Switchgear for a drilling machine rides in a cabinet behind its arm. Design the shell: back, sides and front rim. Roof, floor and door are separate. The datum is the middle of the back; x points to the column, y up, z to the door.
- It hangs on the arm's flat back, between a bracket 105 mm and an oil tank 880 mm from the column's axis.
- Inside is a plate of 540 x 380 mm on four posts at x ±260, y ±175. With its gear it weighs 12 kg and reaches z = 142. A door switch takes the last 44 mm behind the door.
- The door is hinged on the side away from the column. Its foam seal is 13 mm wide and runs 8 mm inside the outline.
- Cable glands (y, z), column side: M25 (-10, 150), M16 (-60, 55) and (-100, 55). Far side: M32 (175, 145), M16 (74, 150).
- M6 screws (y, z) on the column side hold a conduit bracket (-120, 134) and (-120, 166), a hose clip (80, 150) and, inside, the door switch's bracket (129, 168) and (151, 168). On the far side, M4 screws at z = 185 and y = -159, -147, 121 and 133 hold the door's two hinges.
- Chips, oil and coolant must stay out; IEC 60204-1 applies.
- 120 a year.

Every seam is a place where coolant can get in, so back, sides and front lips are one blank of 2 mm DC01 with four bends. This steel folds to a 2 mm inside radius without cracking. Only roof and floor are welded in, and the coat of paint follows.

The shell is 600 x 440 mm and 200 mm deep. Gear and door switch need 142 + 44 = 186 mm, which leaves 14 mm between them for wires.

The lips turn inward by 22 mm. The seal covers the strip from 8 to 21 mm inside the outline, so it lies wholly on the lip. The lips also stiffen the long open edges to which the door is hinged.

The 12 kg are no load for this sheet. Four M8 screws through the back hold the cabinet to the arm. Through their 9 mm holes, and the five 6.6 mm holes for brackets and clip, coolant would creep in round bare screws. So sealing washers go where head or nut bears on the sheet itself: four under the M8 heads and five under the M6 nuts. The five M6 screws and the four hinge screws are fitted with sealant on their threads, along which coolant could also creep. The gland holes are 0.5 mm wider than their threads, and all holes are cut in the flat blank, before bending. One side has a 6 mm hole for the earth stud. Paint there could cut the shell off from earth, so the hole, and a spot 20 mm wide round it on the inside, are masked before painting. Once the earth wire is on, grease keeps rust off the bare steel.

The model, in CadQuery:

```python
"""Cabinet."""

import cadquery as cq


def grid(us, vs):
    return [(u, v) for u in us for v in vs]


CLEAR = {6: 6.6, 8: 9}  # sealing washers go under the M6 nuts and M8 heads, sealant on the threads of these M6 screws and the hinge screws
CABINET_W = 600
CABINET_H = 440
CABINET_DEEP = 200
CABINET_T = 2
CABINET_SCREWS, GEAR_PLATE_SCREWS, CABINET_HINGES = grid((-230, 230), (-160, 160)), grid((-260, 260), (-175, 175)), (-140, 140)
CABINET_LIP = 22
CABINET_GLANDS = {"cap": (25, "+X", (-10, 150)), "barrel": (16, "+X", (-60, 55)), "lug": (16, "+X", (-100, 55)),
                  "head": (32, "-X", (175, 145)), "motor": (16, "-X", (74, 150))}
CABINET_EARTH = (-180, 110)  # masked before painting, with a spot 20 wide round it on the inside
CAP_ANGLE_SCREWS = grid((-16, 16), [30])
DOOR_ANGLE_SCREWS = grid((-11, 11), [27])
CAP_BRACKET = cq.Plane(origin=(CABINET_W / 2, -150, 150), xDir=(0, 0, -1), normal=(1, 0, 0))  # on the cabinet
DOOR_BRACKET = cq.Plane(origin=(CABINET_W / 2 - CABINET_T, 140, 195), xDir=(0, 1, 0), normal=(-1, 0, 0))  # in the cabinet
CABINET_CLIP = (80, 150)


def drilled(d, plane, spots):
    """Holes through the sheet, down from each of the spots on the plane."""
    return cq.Workplane(plane).pushPoints(spots).circle(d / 2).extrude(-CABINET_T)


def hinge_screws(heights):
    return [(h + v, -15) for h in heights for v in (-19, -7)]


x, t = CABINET_W / 2, CABINET_T

# Sheet planes, with y, z as coordinates on the sides and x, y on the back
back = cq.Plane(origin=(0, 0, t), xDir=(1, 0, 0), normal=(0, 0, 1))
sides = {
    "+X": cq.Plane(origin=(x, 0, 0), xDir=(0, 1, 0), normal=(1, 0, 0)),
    "-X": cq.Plane(origin=(t - x, 0, 0), xDir=(0, 1, 0), normal=(1, 0, 0)),
}

# Back, sides and lips
inside = (
    cq.Workplane("XY", origin=(0, 0, t))
    .box(CABINET_W - 2 * t, CABINET_H, CABINET_DEEP - 2 * t, centered=(True, True, False))
    .edges("|Y")
    .fillet(t)
)
opening = cq.Workplane("XY", origin=(0, 0, CABINET_DEEP / 2)).box(
    CABINET_W - 2 * CABINET_LIP, CABINET_H, CABINET_DEEP / 2, centered=(True, True, False)
)
cabinet = (
    cq.Workplane("XY")
    .box(CABINET_W, CABINET_H, CABINET_DEEP, centered=(True, True, False))
    .edges("|Y")
    .fillet(2 * t)
    .cut(inside)
    .cut(opening)
)

cabinet = (
    cabinet
    .cut(drilled(CLEAR[8], back, CABINET_SCREWS))
    .cut(drilled(6, back, GEAR_PLATE_SCREWS))
    .cut(drilled(6, sides["+X"], [CABINET_EARTH]))
    .cut(drilled(CLEAR[6], sides["+X"], [CABINET_CLIP]))
    .cut(drilled(4, sides["-X"], [(v, CABINET_DEEP + deep) for v, deep in hinge_screws(CABINET_HINGES)]))
    .cut(drilled(CLEAR[6], CAP_BRACKET, CAP_ANGLE_SCREWS))
    .cut(drilled(CLEAR[6], DOOR_BRACKET, DOOR_ANGLE_SCREWS))
)
for d, way, at in CABINET_GLANDS.values():
    cabinet = cabinet.cut(drilled(d + 0.5, sides[way], [at]))

result = cabinet
```
